A robot carries shooting targets on a mast above its deck. This part joins the mast to six brackets. Datum: the brackets' seats, at the robot's centre; x forward, y left, z up.

- Each bracket has two M6 nuts, at x −310, 0 and 310, y ±322 and ±362.
- The mast's foot, 694 × 184 mm, rests at z 105 and is held by four M8 at x ±287, y ±58. Its posts drain at x ±287, y 0.
- Mast, rack and targets weigh 150 kg. The targets, 115 kg, hang at z 537 and see 0.32 g in any direction.
- A deck lid, 510 mm wide, lies just below. Its wing nuts at x −328, 28 and 315, y ±232 must be turned by hand, and the lid slides out forwards.
- A magnetic antenna foot of 30 mm stands at x 333, y −230.
- Four ribs of 2.5 mm sheet are welded to the top and the walls, at x ±41 and ±349. They reach down to z 79 in the middle and leave 560 mm between their legs. Two channels of 2 mm sheet, 68 × 20 mm, are welded under the top along y 0, each from a middle rib to an end.
- Outdoors; 100 a year.

The lid has to slide out below, so the base is a bridge: a hat section with its walls 616 mm apart and open ends. Four bends make top, walls and feet from one 2.5 mm S235 sheet. It is too weak to carry the mast alone: with the walls taken as hinges, half of the 150 kg, 736 N, bends the top with 130 Nm at 176 mm from a wall, where the cut-outs leave 357 mm of its length. That is 348 MPa, and S235 yields at 235. The ribs take this bending, so their welds carry load.

Sideways, the targets push with 115 × 9.81 × 0.32 = 361 N at 432 mm above the top. That is 156 Nm, or 672 N at each of two M8 screws, 116 mm apart across. Pressed-in nuts take them, so nobody holds a spanner below.

Windows of 258 × 62 mm in the walls let a hand reach the middle wing nuts; the others are reached from the ends. The top is cut out in triangles and rectangles to save weight, but a strip along each end stays solid for the antenna's magnet. Holes of 10 mm lie under the posts' drains.

The flanges run out to y ±376 only at the six feet. Their 7 mm holes give each M6 screw 0.5 mm of play all round.

CAD program (FreeCAD, mm):

```python
"""Rack base. The origin lies on the floor, 485 mm below the brackets' seats; x forward, y left, z up."""

import FreeCAD as App
import Part
from FreeCAD import Vector
from math import sin, tan

SIDES = (-1, 1)
Z = Vector(0, 0, 1)
EDGE_BREAK, SHORTEST_BREAK = 0.3, 10  # open edges of sheets and tubes that are too large to tumble are brushed
CLINCH = {4: (5.4, 7.9, 2), 5: (6.4, 8.7, 2), 6: (8.75, 11, 4), 8: (10.5, 12.7, 5.5)}  # hole, body, height
RACK_HALF, RACK_SIDE, RACK_TOP, RACK_FOOT_Z, RACK_T = 350, 308, 590, 485, 2.5
RACK_LIP, RACK_FOOT_OUT, RACK_FOOT_HALF, FOOT_X, FOOT_Y, FOOT_SCREW = 333, 376, 42, (-310, 0, 310), 342, 20
RACK_END = RACK_HALF - RACK_T
SIDE_WINDOW, MIDDLE_WINDOW = (156, 538, 258, 62), (142, 196, 124)  # middle, then sizes
INNER_TRIANGLE = [(44, 120, 12), (230, 120, 12), (72, 279, 26), (44, 250, 20)]
OUTER_TRIANGLE = [(313, 138, 10), (313, 272, 8), (180, 272, 9)]
RACK_HOLES, RACK_HOLE, FOOT_EYE, FOOT_HOLE = [(254, 153), (155, 252), (70, 284)], 10, 20, 7
TRAY_SCREW_Y = 58
POST_X = 287
DRAIN_HOLE = 10


def rectangle(length, width):
    return [(-length / 2, -width / 2), (length / 2, -width / 2), (length / 2, width / 2), (-length / 2, width / 2)]


def mirrored(corners):
    """The corners of the left side, followed by those of the right."""
    return [*corners, *[(c[0], -c[1], *c[2:]) for c in reversed(corners)]]


FOOT_SCREWS = [Vector(x, side * FOOT_Y + way * FOOT_SCREW, RACK_FOOT_Z) for side in SIDES for x in FOOT_X for way in SIDES]
TRAY_SCREWS = [Vector(*spot, RACK_TOP) for spot in rectangle(2 * POST_X, 2 * TRAY_SCREW_Y)]


def outline(corners):
    """A flat face with corners (x, y, z, radius)."""
    points = [Vector(*corner[:3]) for corner in corners]
    arcs = []
    for k, point in enumerate(points):
        radius = corners[k][3]
        if not radius:
            arcs.append((point, point, point))
            continue
        before = (points[k - 1] - point).normalize()
        after = (points[(k + 1) % len(points)] - point).normalize()
        half = before.getAngle(after) / 2
        reach = radius / tan(half)
        middle = point + (before + after).normalize() * (radius / sin(half) - radius)
        arcs.append((point + before * reach, middle, point + after * reach))
    edges = []
    for k, (start, middle, end) in enumerate(arcs):
        edges.append(Part.LineSegment(arcs[k - 1][2], start).toShape())
        if corners[k][3]:
            edges.append(Part.Arc(start, middle, end).toShape())
    return Part.Face(Part.Wire(edges))


def break_edges(piece, size, *open_holes):
    """Breaks the cut edges of a sheet on both sides; with size 0 it stays as cut. Of its round holes it takes those of the diameters given."""

    def lies_open(edge):
        if len(edge.Vertexes) == 1:
            return round(2 * edge.Curve.Radius, 2) in open_holes
        return SHORTEST_BREAK < edge.Length < 2 * RACK_END - 1  # only the bend lines run the full length

    return piece.makeChamfer(size, [edge for edge in piece.Edges if lies_open(edge)]) if size else piece


def holes(diameter, places):
    """Cutters that reach one sheet thickness above and below their places."""
    return [Part.makeCylinder(diameter / 2, 2 * RACK_T, place - Z * RACK_T) for place in places]


def middle_windows():
    windows = []
    for way in SIDES:
        corners = [(way * MIDDLE_WINDOW[0] + x, y, RACK_TOP, 10) for x, y in rectangle(*MIDDLE_WINDOW[1:])]
        windows.append(outline(corners).extrude(Z * -RACK_T))
    # the outer two drain the posts through tray and base
    return windows + holes(DRAIN_HOLE, [Vector(x, 0, RACK_TOP) for x in (-POST_X, 0, POST_X)])


edge = EDGE_BREAK

# The folded section, longer and wider than the sheet
foot_z = RACK_FOOT_Z + RACK_T
section = [
    (RACK_SIDE, RACK_TOP, 2 * RACK_T),
    (RACK_SIDE, foot_z, RACK_T),
    (RACK_FOOT_OUT + 5, foot_z, 0),
    (RACK_FOOT_OUT + 5, RACK_FOOT_Z, 0),
    (RACK_SIDE - RACK_T, RACK_FOOT_Z, 2 * RACK_T),
    (RACK_SIDE - RACK_T, RACK_TOP - RACK_T, RACK_T),
]
sheet = outline(mirrored([(-RACK_HALF, y, z, r) for y, z, r in section])).extrude(Vector(2 * RACK_HALF, 0, 0))

# Its outline from above, with the feet
end_foot = FOOT_X[2] - RACK_FOOT_HALF
toes = [(RACK_END, RACK_FOOT_OUT, 2), (end_foot, RACK_FOOT_OUT, 8), (end_foot, RACK_LIP, 8), (RACK_FOOT_HALF, RACK_LIP, 8), (RACK_FOOT_HALF, RACK_FOOT_OUT, 8)]
flange = [*[(x, y, 0, r) for x, y, r in toes], *[(-x, y, 0, r) for x, y, r in reversed(toes)]]
base = sheet.common(outline(mirrored(flange)).extrude(Z * (2 * RACK_TOP)))

cutters = middle_windows()
for way in SIDES:
    for side in SIDES:
        for triangle in (INNER_TRIANGLE, OUTER_TRIANGLE):
            corners = [(way * x, side * y, RACK_TOP, r) for x, y, r in triangle]
            cutters.append(outline(corners).extrude(Z * -RACK_T))
        cutters += holes(RACK_HOLE, [Vector(way * x, side * y, RACK_TOP) for x, y in RACK_HOLES])
    corners = [(way * SIDE_WINDOW[0] + x, -RACK_SIDE, SIDE_WINDOW[1] + z, 4) for x, z in rectangle(*SIDE_WINDOW[2:])]
    cutters.append(outline(corners).extrude(Vector(0, 2 * RACK_SIDE, 0)))

feet = [Vector(x, side * FOOT_Y, RACK_FOOT_Z) for side in SIDES for x in FOOT_X]
cutters += holes(FOOT_EYE, feet)
cutters += holes(FOOT_HOLE, FOOT_SCREWS + [foot + Vector(way * FOOT_SCREW, 0, 0) for foot in feet for way in SIDES])
cutters += holes(CLINCH[8][0], TRAY_SCREWS)
base = base.cut(cutters)

result = break_edges(base, edge, RACK_HOLE, DRAIN_HOLE, FOOT_EYE, FOOT_HOLE)
Part.show(result)
```
